Holds a toy's solar cell on a tilting neck.

Datum: hinge axis; z along the neck, y along the panel, in mm.
- Neck: 8.4 (x) by 6.8 (y), ending at z 13.9. It has a hole for a 2.2 × 9.5 tapping screw at x -1.6, and a way for two 0.8 mm wires at x 2.1.
- Cell: 36 (x) by 55 (y), edge 1.4 thick, domed to 2.8. It goes in last, from the front, with its wires already soldered to tabs on its back at x 12, y ±20. It must not need glue.
- A tug on the wires must not reach the tabs.
- Room: up to 70 along y and no lower than z 14.2, or z 11.3 close round the neck.
- A child may twist the panel about the hinge with 0.34 N m.
- Outdoors in sun, or behind glass at 60 °C.
- 50,000 a year.

The cell has to snap in, so the tray needs springy clips and a stiff frame in one piece: ABS, moulded.

The tray is 66 × 48 mm and 6.5 high, with its underside at z 14.5. A fence locates the cell with 0.1 mm to spare a side, and a ledge carries its edge at z 17.8. Four clips, each 7 mm long, lap over the edge by 0.4 mm. Each stands on a slit tongue of the floor that bends with it, so a short clip is still soft enough. Windows in the floor let the mould's core form the barbs without slides.

Below, a socket takes the last 2.3 mm of the neck, so the screw needn't stop it turning. Under 0.34 N m the neck levers on its edge, 3.4 mm away, and pulls the screw with about 100 N. The 1.5 mm floor under its head sees 5 MPa in shear. The head sits in a well, clear of the cell.

A fork at x 8 grips the wires, which reach the tabs with slack.

The model, in build123d:

```python
"""Panel tray."""

import math
from build123d import *

DRAFT = 1
LEAD = 0.4  # lead-in chamfer
CLEAR_D = 2.5
NECK, NECK_W, NECK_H, NECK_SCREW_X, NECK_WIRE_X = 6.8, 8.4, 13.9, -1.6, 2.1  # the tray is screwed onto the neck; the wires pass beside the screw
CELL_WIRE_D = 0.8
TRAY_L, TRAY_W, TRAY_R, TRAY_Z, TRAY_H, TRAY_T, TRAY_SOCKET_Z = 66, 48, 5, 14.5, 6.5, 1.5, 11.6
CELL_L = 55
CELL_W = 36
CELL_Z = 17.8
CELL_T = 1.4
TRAY_GRIP_X = 8
CLIP_Y, CLIP_L, CLIP_BARB = 19, 7, 0.4
SIDE = Plane((0, 0, 0), (1, 0, 0), (0, -1, 0))  # x along, z up


def outline(points, plane=Plane.XY, radius=0):
    """A face through corner points."""
    face = Face(Wire.make_polygon([(u, v, 0) for u, v in points]))
    return plane * (face.fillet_2d(radius, face.vertices()) if radius else face)


def round_post(d0, d1, z0, z1, mode=Mode.ADD):
    """A round boss or hole, d0 across at z0 and d1 at z1."""
    plane = Plane((0, 0, z0), (1, 0, 0), (0, 0, math.copysign(1, z1 - z0)))
    height = abs(z1 - z0)
    add(Solid.make_cylinder(d0 / 2, height, plane) if d0 == d1 else Solid.make_cone(d0 / 2, d1 / 2, height, plane), mode=mode)


def block(length, width, z0, z1, draft=0, mode=Mode.ADD):
    """A square boss or hole of that size at z0, which narrows toward z1 by its draft."""
    height, up = abs(z1 - z0), math.copysign(1, z1 - z0)
    less, corner = height * math.tan(math.radians(draft)), Plane((-length / 2, up * width / 2, z0), (1, 0, 0), (0, -up, 0))
    add(Solid.make_wedge(length, height, width, less, less, length - less, width - less, corner), mode=mode)


def brick(x0, x1, y0, y1, z0, z1, mode=Mode.ADD):
    """A box between two corners."""
    add(Solid.make_box(abs(x1 - x0), abs(y1 - y0), abs(z1 - z0), Plane((min(x0, x1), min(y0, y1), min(z0, z1)))), mode=mode)


def wire_fork(z0, z1, top):
    """A fork from z0 to top, with a flared mouth, that pinches the cell's two wires side by side in x at height z1."""
    slot = 1.8 * CELL_WIRE_D
    block(slot + 3.4, 1.4, z0, top, DRAFT)
    block(slot, 3, z1 - CELL_WIRE_D / 2, top, -DRAFT, Mode.SUBTRACT)
    block(slot, 3, top - 0.6, top, -40, Mode.SUBTRACT)


floor, top, middle = TRAY_Z + TRAY_T, TRAY_Z + TRAY_H, TRAY_Z + TRAY_H / 2
fence_x, fence_y, lip = CELL_W / 2 + 0.1, CELL_L / 2 + 0.1, CELL_Z + CELL_T + 0.05
with BuildPart() as tray:
    for way in (1, -1):
        with BuildSketch(Plane.XY.offset(middle)):
            RectangleRounded(TRAY_W - 0.8, TRAY_L - 0.8, TRAY_R)
        extrude(amount=way * TRAY_H / 2, taper=3)
    fillet(tray.edges().group_by(Axis.Z)[0], 2)
    fillet(tray.edges().group_by(Axis.Z)[-1], 1.2)
    for way in (1, -1):  # a raised panel in the middle of each side
        block(TRAY_W, 28, middle, middle + way * 2.4, 3)
        block(26, TRAY_L, middle, middle + way * 2.4, 3)
    with BuildSketch(Plane.XY.offset(top)):
        RectangleRounded(TRAY_W - 5.6, TRAY_L - 5.6, TRAY_R - 2.4)
    extrude(amount=floor - top, taper=2, mode=Mode.SUBTRACT)
    # Fence and ledge for the cell
    block(2 * fence_x + 2.4, 2 * fence_y + 2.4, floor, lip + 0.5, DRAFT)
    block(2 * fence_x, 2 * fence_y, CELL_Z, top, -DRAFT, Mode.SUBTRACT)
    block(2 * fence_x - 1.6, 2 * fence_y - 1.6, floor, CELL_Z, -DRAFT, Mode.SUBTRACT)
    # Four clips, each over a window in the floor, and on a tongue of it that springs with the clip
    for turn in (0, 180):
        with Locations([Rot(0, 0, turn) * Pos(0, s * CLIP_Y) for s in (-1, 1)]):
            brick(fence_x - 1.5, fence_x + 1.5, -CLIP_L / 2, CLIP_L / 2, floor, top, Mode.SUBTRACT)
            brick(fence_x - 1.8, fence_x + 0.08, -CLIP_L / 2, CLIP_L / 2, TRAY_Z, floor, Mode.SUBTRACT)
            barb = fence_x - 0.1 - CLIP_BARB
            side = [(fence_x + 0.08, floor), (fence_x + 1.1, floor), (fence_x + 0.92, top), (fence_x + 0.1, top), (barb, lip + 0.5), (barb, lip), (fence_x, lip)]
            add(Solid.extrude(outline(side, SIDE.offset(CLIP_L / 2)), (0, CLIP_L, 0)))
            with Locations([(fence_x + 0.4, s * (CLIP_L / 2 + 0.55)) for s in (-1, 1)]):
                block(4.4, 1.2, TRAY_Z + TRAY_T / 2, top, -DRAFT, Mode.SUBTRACT)
                block(4.4, 1.2, TRAY_Z + TRAY_T / 2, TRAY_Z, -DRAFT, Mode.SUBTRACT)
    # Socket for the neck, a well for the screw's head, and the way and fork for the wires
    block(NECK_W + 3.3, NECK + 3.3, TRAY_Z, TRAY_SOCKET_Z, DRAFT)
    block(NECK_W + 0.08, NECK + 0.08, NECK_H, TRAY_SOCKET_Z, -DRAFT, Mode.SUBTRACT)
    block(NECK_W + 0.8, NECK + 0.8, TRAY_SOCKET_Z, TRAY_SOCKET_Z + LEAD, 45, Mode.SUBTRACT)
    block(NECK_W, NECK - 1, NECK_H + TRAY_T, floor, -20, Mode.SUBTRACT)
    with Locations((NECK_SCREW_X, 0)):
        round_post(CLEAR_D, CLEAR_D, NECK_H, floor, Mode.SUBTRACT)
    with Locations((NECK_WIRE_X + 0.3, 0)):
        block(2.2, 3.4, NECK_H, floor, -DRAFT, Mode.SUBTRACT)
    with Locations(Pos(TRAY_GRIP_X, 0) * Rot(0, 0, 90)):
        wire_fork(floor, floor + 0.2 + CELL_WIRE_D / 2, CELL_Z - 0.05)

result = tray.part
```
